Four steering fins pass through this tapered pressure-hull section. z runs aft from its forward shoulder, in mm; angles start at starboard.

- Outside: 152 across at z 0, 119 at z 74.
- Forward socket: bore 142 for 15, then 140; eight M5 holes at z -9, from 22.5°.
- Aft socket: bore 98 for 15, then 96; six M5 holes at z 83, from 30°.
- Key notches: 270° forward, 240° aft.
- Fin cartridges at z 31, every 90°: body 24.96 × 24.5 long with an O-ring 3.4 below its 42 flange. The flange sits at radius 63, with four M3 on radius 17, at 70°, 110°, 250° and 290° from aft.
- Each fin: 33 N, 66 outside that seat.
- Linkage sweeps radius 46, z 11–51.
- Servo plate at z -35: four M4 on radius 62, from 45°.
- Leak probe at z 109, 38 below axis: two M3, 32 apart.
- A 60 motor enters from aft.
- Held by a 5 mm pin spanner.
- 1.0 MPa, sea water; 12 yearly.

Everything in this part follows from four sealed holes in a shrinking ring. It is turned from 6061-T6, and the fin ports are milled square to the axis. Hard anodising and paint protect it; the M5 joint threads are masked and stay bare, so that the joint screws bond the ring to the hull's zinc anodes.

The middle bore is 100 mm, which clears the linkage by 4 mm. With the cartridge seats at radius 63, 13 mm of wall remains. That holds the cartridge's O-ring and blind M3 threads, with about 6 mm of metal beyond the drill points. Each seat is a 42.5 mm pocket, and a chamfer leads the O-ring into the 25 mm port.

Both ends are plugs with two O-ring grooves. The forward bore opens to 112 mm and leaves a flat rim for the servo plate's screws. The aft throat is 68 mm, 4 mm clear around the motor, and its end face takes the leak probe.

Four blind holes between the fins fit the pin spanner without piercing the wall.

CAD program (FreeCAD, mm):

```python
"""Fin ring."""

import FreeCAD as App
import Part
from FreeCAD import Vector
from math import cos, radians, sin, tan

NOSE_L = 375
CAP_BAND, RING_BAND = 8, 12
PAYLOAD_L, BATTERY_L, CONTROL_L = 436, 418, 234
TAIL_L, FIN_RING_L, END_L = 143, 74, 174
TAPER = 12.5  # half angle of the tail
TIP_R = 21
S_PAYLOAD = NOSE_L + CAP_BAND
S_RING = S_PAYLOAD + PAYLOAD_L
S_BATTERY = S_RING + RING_BAND
S_LUG_RING = S_BATTERY + BATTERY_L
S_CONTROL = S_LUG_RING + RING_BAND
S_TAIL = S_CONTROL + CONTROL_L
S_FIN_RING = S_TAIL + TAIL_L
S_END = S_FIN_RING + FIN_RING_L
S_TIP = S_END + END_L
TAIL_SEAL_R = 70
END_SEAL_R = 48
SPIGOT_L = 35
REGISTER_L = 15
REGISTER_STEP = 1
REGISTER_PLAY, SEAL_PLAY = 0.1, 0.05  # a side
SPIGOT_WALL = 14
GROOVE_W = 4.7
GROOVE_DEEP = 2.8
GROOVES_AT = (19, 26)
SCREW_ROW, JOINT_SCREWS = 9, 8
KEY_D = 4
KEY_L = 10
KEY_PROUD = 3.5
KEY_AT = 11
KEY_ANGLE = 270
END_KEY_ANGLE = 240
LEAK_PITCH = 32
S_FINS = 1669
FIN_ANGLES = (0, 180, 90, 270)  # elevators, then rudders
S_SPANNER, SPANNER_HOLE_D, SPANNER_HOLE_DEEP = 1665, 5, 5  # blind holes for a pin spanner, between the fins
FIN_RING_BORE_R, FIN_RING_MOUTH_R = 50, 56
CARTRIDGE_SEAT = 63
CARTRIDGE_D = 25
FLANGE_D = 42
FLANGE_SCREW_R = 17
FLANGE_SCREW_ANGLES = (70, 110, 250, 290)  # from aft; beside the flattened outer end of the fin's shaft, where a driver passes it
PLATE_SCREW_R = 62
TAIL_LEAK_Y = -38
PITCHES = {2.5: 0.45, 3: 0.5, 4: 0.7, 5: 0.8, 6: 1, 8: 1.25, 10: 1.5, 12: 1.75, 33: 1.5}
X = Vector(1, 0, 0)
Y = Vector(0, 1, 0)
Z = Vector(0, 0, 1)


def facing(point, out):
    """A place at point whose z is out."""
    across = X if abs(out.z) > 0.99 else Z
    return App.Placement(point, App.Rotation(across, out.cross(across), out, "ZXY"))


def pos(x, y, z=0):
    return App.Placement(Vector(x, y, z), App.Rotation())


def polar(r, angle, z=0):
    return Vector(r * cos(radians(angle)), r * sin(radians(angle)), z)


def spaced(count, first=0):
    return [first + k * 360 / count for k in range(count)]


def radial(z, r, angle):
    """A place on the hull's skin: z outward, x aft."""
    return facing(polar(r, angle, z), polar(1, angle))


def circle_of(r, angles, z, out=Z):
    return [facing(polar(r, a, z), out) for a in angles]


def tail_r(station):
    return TIP_R + (S_TIP - station) * tan(radians(TAPER))


def joint_row(z, r, count=JOINT_SCREWS):
    return [radial(z, r, a) for a in spaced(count, 180 / count)]


def half_section(*corners):
    """The section of a turned piece: corners (r, z), or (r, z, c) with a chamfer c."""
    points = []
    for k, (r, z, *size) in enumerate(corners):
        corner = Vector(r, 0, z)
        if size:
            for other in (corners[k - 1], corners[(k + 1) % len(corners)]):
                way = Vector(other[0], 0, other[1]) - corner
                points.append(corner + way * (size[0] / way.Length))
        else:
            points.append(corner)
    return Part.Face(Part.makePolygon(points + points[:1]))


def turned(*corners):
    return half_section(*corners).revolve(Vector(0, 0, 0), Z, 360)


def holes(places, d, depth, tap=0, thread=0, sink=0):
    """Like holes, each running down its place's z. depth is that of the full diameter."""
    r = d / 2
    top = 1  # the drill starts this far above the surface
    mouth = [(sink / 2 + top, top), (r, r - sink / 2)] if sink else [(r, top)]
    if tap:
        mouth = [(tap / 2, top), (tap / 2, -thread), (r, -thread)]
    drill = turned((0, top), *mouth, (r, -depth), (0, -depth - 0.6 * r))
    return [drill.transformed(p.toMatrix()) for p in places]


def tapped(places, size, thread):
    return holes(places, round(size - PITCHES[size], 2), thread + 2 * PITCHES[size], size, thread)


def groove(r0, r1, z0, width):
    return turned((r0, z0), (r1, z0), (r1, z0 + width), (r0, z0 + width))


def spigot(shoulder, way, seal_r):
    """Corners of a hull spigot, from its shoulder to its tip."""
    register, land = seal_r + REGISTER_STEP - REGISTER_PLAY, seal_r - SEAL_PLAY
    steps = [(register, 0), (register, REGISTER_L - 1.5), (land, REGISTER_L - 0.5), (land, SPIGOT_L - 2), (land - 0.75, SPIGOT_L)]
    return [(r, shoulder + way * z) for r, z in steps]


def groove_middles(shoulder, way):
    return [shoulder + way * (z + GROOVE_W / 2) for z in GROOVES_AT]


def seal_grooves(shoulder, way, seal_r):
    return [groove(seal_r - GROOVE_DEEP, seal_r + 1, z - GROOVE_W / 2, GROOVE_W) for z in groove_middles(shoulder, way)]


def spigot_holes(shoulder, way, seal_r, count=JOINT_SCREWS):
    return tapped(joint_row(shoulder + way * SCREW_ROW, seal_r + REGISTER_STEP, count), 5, 9.6)


def key_hole(shoulder, way, seal_r, angle=KEY_ANGLE):
    return holes([radial(shoulder + way * KEY_AT, seal_r + REGISTER_STEP, angle)], KEY_D - 0.02, KEY_L - KEY_PROUD + 1)


END_SCREWS = 6
FIN_PORTS = [radial(S_FINS - S_FIN_RING, CARTRIDGE_SEAT, a) for a in FIN_ANGLES]
FLANGE_SCREWS = circle_of(FLANGE_SCREW_R, FLANGE_SCREW_ANGLES, 0)
FIN_PORT_HOLES = [tapped([port * p for p in FLANGE_SCREWS], 3, 7.5) for port in FIN_PORTS]
PLATE_SCREW_ANGLES = spaced(4, 45)
LEAK_SCREWS = [pos(x, 0) for x in (-LEAK_PITCH / 2, LEAK_PITCH / 2)]
TAIL_LEAK_PLACE = pos(0, TAIL_LEAK_Y, FIN_RING_L + SPIGOT_L)
FIN_RING_KEYS = [key_hole(0, -1, TAIL_SEAL_R), key_hole(FIN_RING_L, 1, END_SEAL_R, END_KEY_ANGLE)]
TILT = App.Placement(Vector(0, 0, 0), App.Rotation(Y, TAPER))
SPANNER_HOLES = holes([radial(S_SPANNER - S_FIN_RING, tail_r(S_SPANNER), a) * TILT for a in spaced(4, 45)], SPANNER_HOLE_D, SPANNER_HOLE_DEEP)
FIN_RING_HOLES = [spigot_holes(0, -1, TAIL_SEAL_R), spigot_holes(FIN_RING_L, 1, END_SEAL_R, END_SCREWS), *FIN_RING_KEYS, SPANNER_HOLES,
                  tapped([TAIL_LEAK_PLACE * p for p in LEAK_SCREWS], 3, 6),
                  tapped(circle_of(PLATE_SCREW_R, PLATE_SCREW_ANGLES, -SPIGOT_L, Vector(0, 0, -1)), 4, 9)]
PORT_POCKET_D, PORT_CHAMFER = FLANGE_D + 0.5, 0.8

throat = END_SEAL_R - SPIGOT_WALL
part = turned((FIN_RING_MOUTH_R, -SPIGOT_L, 1), *spigot(0, -1, TAIL_SEAL_R)[::-1], (tail_r(S_FIN_RING), 0), (tail_r(S_END), FIN_RING_L),
              *spigot(FIN_RING_L, 1, END_SEAL_R), (throat, FIN_RING_L + SPIGOT_L, 1), (throat, 70), (FIN_RING_BORE_R, 59),
              (FIN_RING_BORE_R, 16), (FIN_RING_MOUTH_R, 7))
pocket = Part.makeCylinder(PORT_POCKET_D / 2, 15)
cuts = [seal_grooves(0, -1, TAIL_SEAL_R),
        seal_grooves(FIN_RING_L, 1, END_SEAL_R),
        [pocket.transformed(port.toMatrix()) for port in FIN_PORTS],
        holes(FIN_PORTS, CARTRIDGE_D, 20, sink=CARTRIDGE_D + 2 * PORT_CHAMFER),
        *FIN_PORT_HOLES, *FIN_RING_HOLES]
for tools in cuts:
    for tool in tools:
        part = part.cut(tool)

result = part.removeSplitter()
Part.show(result)
```
